- Stiffens a bent sheet roof over the engine bay of a tunnel machine, so that a fitter can stand on it.
- The roof is 3 mm steel. Datum is the machine's centreline and the underside of the flat top.
- Inside, the top is flat to 1,119 mm each side. It then slopes to 1,230 mm out and 108 mm down, and drops as a skirt to 214 mm down. Its inside bends have a 6 mm radius.
- Load: 100 kg at mid-span, on one rib alone.
- Engine and cable reel stay more than 300 mm below the top.
- Twelve per machine, 480 a year; dripping water.

The rib follows the inside of the sheet and is welded to it, so mild steel S235 like the roof is enough. It is laser-cut flat from 6.35 mm plate and needs no bending.

Depth does the work. At 80 mm the section modulus is 6,770 mm³. A 100 kg fitter in the middle of 2.46 m makes 603 Nm, so the rib sees at most 89 MPa even if its ends turn freely and the sheet helps nothing.

At each side the rib turns down into a leg that ends 197 mm below the top, inside the skirt, and ties the slope to the skirt. An 80 mm radius eases the inner corner. The outer corners are rounded to 25 mm, so they stay clear of the sheet's bends and the rib seats on the flats.

CAD program (CadQuery, mm):

```python
"""Roof rib."""

import math
import cadquery as cq

T3 = 3.04
T6 = 6.35


def mirrored(half):
    """A closed outline from its right half, which runs from the bottom to the top."""
    return [*half, *[(-x, y) for x, y in reversed(half) if x]]


WIDTH = 2500
HOOD_TOP = 2700
HOOD_EAVE = 2590
HOOD_X = WIDTH / 2 - 20
ROOF_RIB_H = 80
ROOF_RIB_LOW = 2500


def make_roof_rib():
    """Three are welded under each roof. Here y counts up from the ground, and the underside of the flat top lies at y = 2,697."""
    # the inner corners of the roof sheet, whose slope leans this far from the vertical
    lean = math.atan2(110 + T3 / 2, HOOD_TOP - T3 / 2 - HOOD_EAVE)
    eave = (HOOD_X, HOOD_EAVE - T3 / 2 * math.tan(lean / 2))
    ridge = (HOOD_X - 110 - T3 / 2 * math.tan((math.pi / 2 - lean) / 2), HOOD_TOP - T3)
    half = [
        (HOOD_X - 150, HOOD_TOP - T3 - ROOF_RIB_H),
        (HOOD_X - 40, ROOF_RIB_LOW),
        (HOOD_X, ROOF_RIB_LOW),
        eave,
        ridge,
    ]
    return (
        cq.Workplane("XY")
        .polyline(mirrored(half))
        .close()
        .extrude(T6)
        # eaves and ridges
        .edges("|Z")
        .filter(lambda e: abs(e.Center().x) > HOOD_X - 130 and e.Center().y > HOOD_EAVE - 10)
        .fillet(25)
        # inner corners of the legs
        .edges("|Z")
        .filter(lambda e: abs(e.Center().x) < HOOD_X - 140)
        .fillet(80)
    )


result = make_roof_rib()
```
